- The fixed half of a motor connector's swivel; it stands on the motor's cover.
- Heights from the cover's seat, angles from straight ahead. Cover: M2 threads on a 20.5 mm square, 16.5 mm opening, flat for 13 mm round the axis; the joint needs a seal.
- The elbow's neck is 14 mm across up to 4.3 high, 17.9 from there to 7.1 and 18.7 above, with an O-ring at 5.1 to 6.4. Its lower end is rolled out 0.55 at 45 degrees to hold it down.
- A four-cornered spring sleeve, 3.2 high, grips the neck; its free corners reach 8.43 mm radius and must be pressed in by 0.03.
- The elbow's lug, 15 degrees wide, reaches 10.9 mm radius from 7.1 high, at 180 degrees. Travel wanted: +75 to -255.
- The elbow's underside sweeps at 8.4 out to 13.3 mm radius, then slopes down to 5.4 at 17.3 mm; beyond that its barrel hangs down to 1.1.
- 0.4 N·m from cable tugs; IP54. 12,000 a year.

Almost everything here is concentric steps round the neck, with a square foot outside. Die-cast zinc gives the foot, the screw seats and the stop block at once; the bores that guide the neck and hold the sleeve are then turned.

From below, a 14.1 mm hole with a 0.55 mm chamfer seats the rolled lip. The sleeve's room is 16.8 mm across, from 1 to 4.2 mm high. Above it an 18 mm bore guides the neck and seals on its O-ring. On top runs a track of 11 mm radius with a 15 degree block. Block and lug together take 30 degrees, which leaves 330 of travel. A 0.4 N·m tug presses on the block with about 40 N.

The foot is 24.8 mm square and the collar 8.35 high, just under the elbow. The screw seats, at 3 mm, cut into the collar and leave 0.6 mm of wall beside the track. A 0.8 mm groove underneath takes the seal.

The model, in CadQuery:

```python
"""Connector base."""

import math
import cadquery as cq

LEAD = 0.3  # lead-in chamfers
GLAND_W = 1.3  # groove for 1 mm cord
GLAND_DEPTH = 0.8
BASE_W, BASE_R, BASE_H = 24.8, 2.2, 5.2
BASE_PITCH, LUG_H, SCALLOP_D, SCALLOP_R = 20.5, 3, 5, 1.6
COLLAR_OUT_D, COLLAR_H = 24.4, 8.35
BASE_RIB = (2, 5.4, 12.8, 8)  # from x, to x, out to y, height
ZINC_DRAFT = 1
NECK_D = 18
NECK_END_D = 14
NECK_PLAY = 0.1
BASE_HOLE_D = NECK_END_D + NECK_PLAY
BASE_FLOOR = 1
SLEEVE_TOP = 4.2
STOP_FLOOR = 7
SLEEVE_ROOM_D = 16.8
BASE_SEAL_D = 20
STOP = (9.5, 11, 15)  # track: radii, and the width of block and lug in degrees
SWIVEL_RANGE = (-255, 75)  # 330 degrees
FLARE = 0.55


def polar(r, angle):
    return (r * math.cos(math.radians(angle)), r * math.sin(math.radians(angle)))


def turned(points):
    """A closed outline in XZ, revolved about Z."""
    return cq.Workplane("XZ").polyline(points).close().revolve(360, (0, 0, 0), (0, 1, 0))


def sector(inner, outer, middle, width, floor, height):
    start, end = middle - width / 2, middle + width / 2
    return (
        cq.Workplane("XY", origin=(0, 0, floor))
        .moveTo(*polar(inner, start))
        .lineTo(*polar(outer, start))
        .threePointArc(polar(outer, middle), polar(outer, end))
        .lineTo(*polar(inner, end))
        .threePointArc(polar(inner, middle), polar(inner, start))
        .close()
        .extrude(height)
    )


def make_connector_base():
    x0, x1, out, high = BASE_RIB
    bore, hole = NECK_D / 2, BASE_HOLE_D / 2
    foot = (
        cq.Workplane("XY")
        .sketch()
        .rect(BASE_W, BASE_W)
        .vertices()
        .fillet(BASE_R)
        .finalize()
        .extrude(BASE_H, taper=ZINC_DRAFT)
        .faces(">Z")
        .edges()
        .fillet(0.4)
    )
    collar = (
        turned([(0, 1), (COLLAR_OUT_D / 2, 1), (COLLAR_OUT_D / 2 - 0.13, COLLAR_H), (0, COLLAR_H)])
        .faces(">Z")
        .edges()
        .fillet(0.5)
    )
    rib = (
        cq.Workplane("XY", origin=((x0 + x1) / 2, -(out + 10) / 2, 0))
        .sketch()
        .rect(x1 - x0, out - 10)
        .vertices("<Y")
        .fillet(0.6)
        .finalize()
        .extrude(high, taper=ZINC_DRAFT)
        .faces(">Z")
        .edges()
        .fillet(0.4)
    )
    base = foot.union(collar).union(rib)

    # seats for the four screws, open to the outside
    seat_pitch = BASE_PITCH + SCALLOP_D / 2
    seats = (
        cq.Workplane("XY", origin=(0, 0, COLLAR_H))
        .sketch()
        .rarray(seat_pitch, seat_pitch, 2, 2)
        .rect(1.5 * SCALLOP_D, 1.5 * SCALLOP_D)
        .reset()
        .vertices()
        .fillet(SCALLOP_R)
        .finalize()
        .extrude(LUG_H - COLLAR_H, taper=2)
    )
    screw_hole = cq.Solid.makeCone(1.15, 1.25, LUG_H)
    screw_holes = (
        cq.Workplane("XY")
        .rarray(BASE_PITCH, BASE_PITCH, 2, 2)
        .eachpoint(lambda loc: screw_hole.moved(loc))
    )
    base = base.cut(seats).cut(screw_holes)

    # stepped bore: the flare's seat, the sleeve's room, the seal's land and the stop's track
    base = base.cut(
        turned(
            [
                (0, 0),
                (hole + FLARE, 0),
                (hole, FLARE),
                (hole, BASE_FLOOR),
                (SLEEVE_ROOM_D / 2, BASE_FLOOR),
                (SLEEVE_ROOM_D / 2, SLEEVE_TOP),
                (bore, SLEEVE_TOP),
                (bore, STOP_FLOOR - LEAD),
                (bore + LEAD, STOP_FLOOR),
                (STOP[1], STOP_FLOOR),
                (STOP[1], COLLAR_H),
                (0, COLLAR_H),
            ]
        )
    )
    base = base.union(
        sector(STOP[0], STOP[1] + 0.3, 180 + SWIVEL_RANGE[1] + STOP[2], STOP[2], STOP_FLOOR, COLLAR_H - STOP_FLOOR)
    )
    inner, outer = ((BASE_SEAL_D + 1 + side * GLAND_W) / 2 for side in (-1, 1))
    return base.cut(
        turned([(inner - 0.05, 0), (inner, GLAND_DEPTH), (outer, GLAND_DEPTH), (outer + 0.05, 0)])
    )


result = make_connector_base()
```
